This is the swinging hand of a 400 kg robot wrist. Origin: wrist centre; y along the bend axis, tool toward -z.

- It straddles a neck 130 mm wide with a flange of 105 mm radius, and swings 120° to each side of straight. The neck's round stem is 132 mm thick.
- Bend reducer at y = 112: body 200 mm, twelve M8 on 221 mm.
- Bearing stub at y = -76: 55 mm spigot, 88 mm flange, three M6 on 72 mm.
- V-ring seal on the neck, round the stub: its lip, 116 mm across, runs on the near leg's inner face at y = -68.
- Upright shaft at y = -112: bearing 62 × 14 mm from z = -138, bearing 55 × 10 mm from z = -56.
- Spur gears, 164 and 68 mm across, from z = -161 to -147.
- Reducer plate at z = -162: seven M8 on 192 mm, two more at x = ±68, y = -141, two 8 mm dowels on 196 mm.
- Gears on the near side must be reachable, behind a plate at y = -148.
- Payload centre 420 mm from the bend axis; peak torque 4.9 kN m; coolant. 60 yearly.

The shape is a fork with a gearbox in one leg, so it is a sand casting in a core pack, in ductile iron for the shocks.

The far leg is a ring up to 44 mm thick round the bend reducer, from y = 68 to 112, with twelve M8 threads 20 mm deep. All the bend torque enters there, and a web ties the ring to the base.

The near leg is a box that opens to the side. Its floor is 8 mm thick where the bearing stub passes through, and the open side lets the mitre gears be fitted and greased.

Between the legs the roof lies 110 mm from the axis and clears the neck's flange by 5 mm.

The underside has a 17 mm deep room for the 14 mm wide spur gears. The upright shaft's lower bearing is held tight against a shoulder. The upper one has 0.02 mm of play and floats, so heat can't load the pair.

The model, in CadQuery:

```python
"""Bend housing."""

from math import atan2, cos, radians, sin, tan
import cadquery as cq


class Bolts:
    """A pattern of class 12.9 screws: thread, length, and their places on the joint face."""
    def __init__(self, size, length, points):
        self.size, self.length, self.points = size, length, points

    def at(self, face):
        return [face * cq.Location((x, y, 0)) for x, y in self.points]


def circle(count, d, start=0, skip=()):
    turns = [radians(start + 360 * k / count) for k in range(count) if k not in skip]
    return [(d / 2 * cos(a), d / 2 * sin(a)) for a in turns]


def across(side, y=0):
    """A face that looks out to one side (-1 near, 1 far), y from the middle plane."""
    return cq.Location((0, side * y, 0), (1, 0, 0), -90 * side)


def under(z, x=0, y=0):
    return cq.Location((x, y, z), (1, 0, 0), 180)


NEAR, FAR = -1, 1
PITCH = {6: 1, 8: 1.25}
TAP_DRILL = {6: 5, 8: 6.8}
STOCK, DRAFT, LEAD_IN = 4, 1.2, 1  # on machined faces of castings; degrees; chamfer of seats and spigots
LIGHT_FIT = 0.015
DOWEL, DOWEL_FIT = (8, 20), 0.02  # tight by this in one piece, and free by as much in the other
MARK = (4, 4)  # witness marks, diameter and depth: the two across a joint stand in line at its zero
B6007 = (35, 62, 14)
B6911 = (55, 80, 13)
B6907 = (35, 55, 10)


class Reducer:
    """z runs from the output face into the unit."""
    def __init__(self, body, case_screws):
        self.body = body  # diameter, from, to
        self.case_screws = case_screws


B_REDUCER = Reducer((200, 3, 66), Bolts(8, 45, circle(12, 221, 15)))
T_REDUCER = Reducer((168, 3, 72), Bolts(8, 45, circle(8, 192, -90, skip=(0,))))
V_TRACK = 128
HAND_Y, HAND_NEAR, HAND_FAR, HAND_DISC = 68, 148, 112, 146
DISC_RECESS = (240, 4)
HAND_BOTTOM, HAND_R, HAND_BOX = -162, 108, (85, 157)
HAND_ROOF = [(-130, -159, 0), (-50, -110, 20), (50, -110, 20), (130, -159, 0)]
SIDE_COVER = [(-64, -126, 6), (64, -126, 6), (85, -88, 20), (85, 58, 20), (48, 96, 20), (-48, 96, 20), (-85, 58, 20), (-85, -88, 20)]
SIDE_POCKET_Y = 76
SIDE_SCREWS = Bolts(6, 20, [(-58, -115), (58, -115), (-75, 45), (75, 45), (-38, 86), (38, 86)])
SPUR_MODULE = 2
SPUR_TEETH = (32, 80)
UPRIGHT_Y = SPUR_MODULE * sum(SPUR_TEETH) / 2
UPRIGHT_BEARINGS = (-56, -138)
TRUNNION_FLANGE = (88, 7)
TRUNNION_SCREWS = Bolts(6, 14, circle(3, 72, 90))
GEAR_PLATE_SCREWS = Bolts(8, 25, [(-68, -141), (68, -141)])
PLATE_DOWELS = circle(2, 196, -22.5)


def flat(points, plane, inset=0):
    """A closed outline through corners (u, v, radius), drawn inset from them."""
    spots = [cq.Vector(p[0], p[1], 0) for p in points]
    if sum(a.cross(b).z for a, b in zip(spots, spots[1:] + spots[:1])) < 0:
        spots, points = spots[::-1], points[::-1]
    rim = []
    for before, here, after, point in zip(spots[-1:] + spots, spots, spots[1:] + spots[:1], points):
        a, b = (here - before).normalized(), (after - here).normalized()
        turn = atan2(a.cross(b).z, a.dot(b))
        inward = cq.Vector(-(a + b).y, (a + b).x, 0).normalized()
        here = here + inward * (inset / cos(turn / 2))
        convex = 1 if turn > 0 else -1
        r = max(point[2] - inset * convex, 3) if point[2:] and point[2] else 0
        leg = r * tan(abs(turn) / 2)
        rim.append((here - a * leg, here + inward * (convex * r * (1 / cos(turn / 2) - 1)), here + b * leg))
    outline = plane.moveTo(rim[0][0].x, rim[0][0].y)
    for (start, middle, end), following in zip(rim, rim[1:] + rim[:1]):
        if (end - start).Length > 1e-6:
            outline = outline.threePointArc((middle.x, middle.y), (end.x, end.y))
        if (following[0] - end).Length > 1e-6:
            outline = outline.lineTo(following[0].x, following[0].y)
    return outline.close()


def slab(points, y0, y1, edge):
    """A cast wall with this outline in x and z, drafted from y0 toward y1, where its edge is rounded."""
    plane = cq.Workplane(cq.Plane((0, y0, 0), (1, 0, 0), (0, 1, 0)))
    outline, depth = [(p[0], -p[1], *p[2:]) for p in points], y1 - y0
    root = flat(outline, plane).val()
    top = flat(outline, plane.workplane(offset=depth), depth * tan(radians(DRAFT))).val()
    return cq.Workplane(obj=cq.Solid.makeLoft([root, top], True)).edges(">Y").fillet(edge)


def boss(d, height):
    """A drafted round boss that stands on z = 0."""
    return cq.Solid.makeCone(d / 2, d / 2 - height * tan(radians(DRAFT)), height)


def block(x, y, z):
    """A box between three pairs of limits."""
    size = [abs(b - a) for a, b in (x, y, z)]
    return cq.Workplane("XY").box(*size, centered=False).translate((min(x), min(y), min(z)))


def turned(rim, places):
    """Tools with this half profile, one at each place."""
    tool = cq.Workplane("XZ").polyline(rim).close().revolve(360, (0, 0), (0, 1)).val()
    return cq.Compound.makeCompound([tool.moved(place) for place in places])


def bore(places, *steps, above=0, lead=0):
    """Round steps (diameter, depth) down from each face, with a lead-in; above clears what stands over the face."""
    rim = [(0, above), (steps[0][0] / 2 + lead, above)]
    if lead:
        rim.append((steps[0][0] / 2, -lead))
    for (d, depth), following in zip(steps, (*steps[1:], (0, 0))):
        rim += [(d / 2, -depth), (following[0] / 2, -depth)]
    return turned(rim, places)


def tap(places, size, depth):
    """Blind tapped holes; the drill goes two pitches deeper."""
    return bore(places, (size, depth), (TAP_DRILL[size], depth + 2 * PITCH[size]))


def spot_face(face, d, height=STOCK + 2):
    """Takes the stock off a cast face."""
    return cq.Solid.makeCylinder(d / 2, height).moved(face)


def dowel_holes(places, fit):
    """Reamed for half a dowel; the drill goes a little deeper."""
    return bore(places, (DOWEL[0] + fit, DOWEL[1] / 2 + 1), (DOWEL[0] - 0.2, DOWEL[1] / 2 + 3))


def drill(places, d, depth, above=0):
    """Blind holes that end in the drill's point."""
    return turned([(0, above), (d / 2, above), (d / 2, -depth), (0, -depth - d / 2 / tan(radians(59)))], places)


HAND_FAR_FACE, HAND_NEAR_FACE, POCKET_FLOOR = across(FAR, y=HAND_FAR), across(NEAR, y=HAND_NEAR), across(NEAR, y=SIDE_POCKET_Y)
HAND_PLAN = [(HAND_R, HAND_R, HAND_R - 1), (-HAND_R, HAND_R, HAND_R - 1), (-HAND_R, -45, 60), (-HAND_BOX[0], -85, 30), (-HAND_BOX[0], -HAND_BOX[1], 14),
             (HAND_BOX[0], -HAND_BOX[1], 14), (HAND_BOX[0], -85, 30), (HAND_R, -45, 60)]
SPUR_ROOM = 17  # depth of the room for the spur gears
HAND_MARK = cq.Location((-HAND_DISC - 0.7, HAND_Y + 12, 0), (0, 1, 0), -90)
HAND_SOLE, TRACK_FACE = cq.Location((0, 0, HAND_BOTTOM), (0, 1, 0), 180), across(FAR, y=-HAND_Y)
UPRIGHT_MOUTH = under(HAND_BOTTOM + SPUR_ROOM, y=-UPRIGHT_Y)
UPRIGHT_SEAT = UPRIGHT_BEARINGS[1] + B6007[2] - HAND_BOTTOM - SPUR_ROOM  # depth of the lower bearing's shoulder


def side_pocket():
    """The room under the side cover, round the upright shaft's boss."""
    floor = SIDE_POCKET_Y + STOCK
    room = flat([(x, z, 14) for x, z, _ in SIDE_COVER], cq.Workplane("XZ").workplane(offset=floor), inset=19).extrude(100)
    shaft_boss = flat([(-40, -46, 8), (40, -46, 8), (40, -130), (-40, -130)], cq.Workplane("XZ").workplane(offset=floor)).extrude(100)
    return room.cut(shaft_boss)


def hand_casting():
    web = [(-84, HAND_BOTTOM + 12), (84, HAND_BOTTOM + 12), (126, -85, 30), (126, -40), (-126, -40), (-126, -85, 30)]
    cheek = [(x, HAND_BOTTOM + 10 if z < 0 else z, 0 if z < 0 else r) for x, z, r in SIDE_COVER[2:]]
    return (
        flat(HAND_PLAN, cq.Workplane("XY").workplane(offset=HAND_BOTTOM - STOCK)).extrude(70)
        .intersect(flat([(-130, -200), *HAND_ROOF, (130, -200)], cq.Workplane("XZ")).extrude(200, both=True))
        .cut(block((-200, 200), (-200, -HAND_NEAR - STOCK), (SIDE_COVER[0][1], 0)))
        .union(flat(cheek, cq.Workplane("XZ").workplane(offset=HAND_Y)).extrude(HAND_NEAR + STOCK - HAND_Y))
        .union(boss(2 * HAND_DISC + 2, HAND_FAR + STOCK - HAND_Y).moved(across(FAR, y=HAND_Y)))
        .union(slab(web, HAND_Y, HAND_FAR - 6, 5))
        .cut(bore([across(NEAR, y=-HAND_Y)], DISC_RECESS))
        .union(boss(V_TRACK - 4, STOCK - 1).moved(TRACK_FACE))
        .cut(side_pocket())
        .cut(bore([HAND_FAR_FACE], (B_REDUCER.body[0] - 2 * STOCK, HAND_FAR - HAND_Y), above=STOCK))
        .cut(bore([under(HAND_BOTTOM)], (SPUR_MODULE * (SPUR_TEETH[1] + 2) + 8, SPUR_ROOM), above=STOCK))
        .cut(bore([under(HAND_BOTTOM, y=-UPRIGHT_Y)], (SPUR_MODULE * (SPUR_TEETH[0] + 2) + 7, SPUR_ROOM), (B6907[1] - 2 * STOCK, 130), above=STOCK))
    )


housing = (
    hand_casting()
    .cut(spot_face(HAND_FAR_FACE, 2 * HAND_DISC + 6))
    .cut(bore([HAND_FAR_FACE], (B_REDUCER.body[0], HAND_FAR - HAND_Y), lead=LEAD_IN))
    .cut(tap(B_REDUCER.case_screws.at(HAND_FAR_FACE), 8, 20))
    .cut(block((-200, 200), (-200, -HAND_NEAR), (SIDE_COVER[0][1] - 2, 200)))
    .cut(tap(SIDE_SCREWS.at(HAND_NEAR_FACE), 6, 13))
    .cut(spot_face(under(HAND_BOTTOM), 400))
    .cut(bore([UPRIGHT_MOUTH], (B6007[1] - LIGHT_FIT, UPRIGHT_SEAT), (B6907[1] + 0.02, 108), lead=LEAD_IN))  # the upper bearing floats
    .cut(tap(T_REDUCER.case_screws.at(HAND_SOLE) + GEAR_PLATE_SCREWS.at(HAND_SOLE), 8, 13))
    .cut(dowel_holes([under(HAND_BOTTOM, x, y) for x, y in PLATE_DOWELS], -DOWEL_FIT))
    .cut(spot_face(TRACK_FACE, V_TRACK))
    .cut(drill([HAND_MARK], *MARK, above=2))
    .cut(spot_face(POCKET_FLOOR, TRUNNION_FLANGE[0] + 2))
    .cut(bore([POCKET_FLOOR], (B6911[0], SIDE_POCKET_Y - HAND_Y)))
    .cut(bore(TRUNNION_SCREWS.at(POCKET_FLOOR), (6, SIDE_POCKET_Y - HAND_Y)))
)

result = housing
```
